A heated plate 4 m long grows outward from one fixed dowel at its centre. This short member of the welded bed below holds that dowel upright. Its datum is the dowel's axis, with heights from the underside of the bed's cross members.
- It fits between two cross members, 50 high, whose facing sides are at x = ±103.
- The dowel is a steel tube of 42 outside. It starts at height 0 and is welded in.
- Friction of the growing plate pushes the dowel with up to 4 kN along x, at height 122.
- A sheet pan lies flat on the cross members at height 50.
- Temperature sensors hang down beside it from y = 70 outward.
- Dry, warm space under the insulation.
- 20 a year.

The dowel's push acts well above the bed, so the seat has to resist tilting more than sliding. A closed tube holds the dowel in two walls, whose middles are 44 apart. The upper wall then takes 4 x (122 - 3) / 44 = 10.8 kN, or 43 MPa on 42 x 6 of bearing, even before the welds help.

The tube is 100 x 50 with a 6 wall, laid flat. Its height of 50 keeps the top level with the cross members, so the pan lies flat. Its width leaves 28.9 of metal on each side of the 42.2 hole. A 50 x 50 tube with this wall is only 38 wide inside, and the hole would cut into its sides.

It is sawn to 206 from S235 stock. Both walls are drilled in one pass, which lines up the two seats and sets the dowel upright. A 6 mm vent in the underside, clear of the dowel, lets out hot air while the ends are welded shut.

CAD program (OpenSCAD, mm):

```openscad
// Centre bearer.

$fn = 96;

TUBE_H = 100;
TUBE_W = 50;
TAPPED_WALL = 6;  // the tube's wall
TUBE_ROUNDING = 1.5;  // the corners' radius in walls
VENT_D = 6;
WELD_PLAY = 0.2;  // of the dowel in its seat
BEARER_X = 128;
CENTRE_BEARER_L = 2 * BEARER_X - TUBE_W;
DOWEL_BODY = 42;
eps = 0.01;

// Round cutters between two levels, a little longer at both ends.
module holes(d, z0, z1, at = [[0, 0]]) {
    for (pos = at)
        translate([pos[0], pos[1], z0 - eps])
            cylinder(d = d, h = z1 - z0 + 2 * eps);
}

module rounded_rectangle(width, height, r) {
    offset(r = r)
        square([width - 2 * r, height - 2 * r], center = true);
}

// Hollow section along X, standing on z = 0.
module tube(length, height, wall, width) {
    rotate([90, 0, 90])
        linear_extrude(length, center = true)
            translate([0, height / 2])
                difference() {
                    rounded_rectangle(width, height, TUBE_ROUNDING * wall);
                    rounded_rectangle(width - 2 * wall, height - 2 * wall, (TUBE_ROUNDING - 1) * wall);
                }
}

difference() {
    tube(CENTRE_BEARER_L, TUBE_W, TAPPED_WALL, TUBE_H);
    holes(DOWEL_BODY + WELD_PLAY, 0, TUBE_W);
    holes(VENT_D, 0, TAPPED_WALL, [[CENTRE_BEARER_L / 4, 0]]);
}
```
